Please design the inner side wall of a tracked mower's track beam. Datum: bogie pivot at x = 0, heights from the ground.

- End rollers, 132 mm across, turn on 20 mm axles at x ±405, z 96. The track wraps round them, so the wall's lower ends must stay inside their outline.
- The bogie's M16 pivot bolt passes at x 0, z 168.
- Two bogie axles with 27 mm spacers cross under the wall at x ±135, z 96, and swing 10 degrees each way about the pivot. The wall is their stop.
- The beam's cover lies on top, underside at z 189.
- The chassis holds the wall at x −405 and from x 267 rearward.

Worst load: 820 N upward at the pivot, when the machine rests on its bogies. Mud and stones. We need 600 a year.

The wall has to join three axle points and let the bogie swing beneath it. That is a flat shape, so I cut it by laser from 4 mm S235, with no bends.

A notch 400 mm wide, with its edge at z 134, gives the bogie its room. At 10 degrees a spacer's centre rises to z 120.5, and its top just meets that edge, which makes the stop.

This leaves 55 mm of height over the notch. The 820 N load bends it by 820 × 405 × 267 / 672 = 132 N m. Through the pivot hole that gives about 80 MPa, with the cover's help ignored.

The axle holes are 20.5 mm and the pivot hole is 16.5 mm. The lower edge at z 76 leaves almost 10 mm of steel under the axle holes, and both outer lower corners lie inside the rollers' circles. The notch's inner corners are rounded to 25 mm, since the bending load turns there.

The part in CadQuery (millimetres):

```python
"""Beam wall, drawn flat: y is the height from the ground (the brief's z), and z runs through the thickness."""

import cadquery as cq

MID = 4
CLEAR = {3: 3.4, 4: 4.5, 5: 5.5, 6: 6.6, 8: 9, 10: 11, 12: 13.5, 16: 16.5}  # clearance holes
TRACK_T = 30
ROLLER_D = 132
ROLLER_X, ROLLER_Z = 405, TRACK_T + ROLLER_D / 2
BOGIE_Z = 168
SPACER_BORE = 20.5
BEAM_TOP = 193
BEAM_LOW = 76
BEAM_FRONT = -422
BEAM_NOSE = -450
BEAM_REAR = 436
NOTCH_X, NOTCH_Z = 200, 134


def make_beam_wall():
    # corners (x, y, radius)
    corners = [
        (BEAM_FRONT, BEAM_TOP - MID, 0),
        (BEAM_NOSE, BEAM_LOW, 22),
        (-NOTCH_X, BEAM_LOW, 6),
        (-NOTCH_X, NOTCH_Z, 25),
        (NOTCH_X, NOTCH_Z, 25),
        (NOTCH_X, BEAM_LOW, 6),
        (BEAM_REAR, BEAM_LOW, 10),
        (BEAM_REAR, BEAM_TOP - MID, 6),
    ]
    wall = (
        cq.Workplane("XY")
        .polyline([(x, y) for x, y, _ in corners])
        .close()
        .pushPoints([(-ROLLER_X, ROLLER_Z), (ROLLER_X, ROLLER_Z)])
        .circle(SPACER_BORE / 2)
        .moveTo(0, BOGIE_Z)
        .circle(CLEAR[16] / 2)
        .extrude(MID)
    )
    for x, y, radius in corners:
        if radius:
            wall = wall.edges(cq.selectors.NearestToPointSelector((x, y, MID / 2))).fillet(radius)
    return wall


result = make_beam_wall()
```
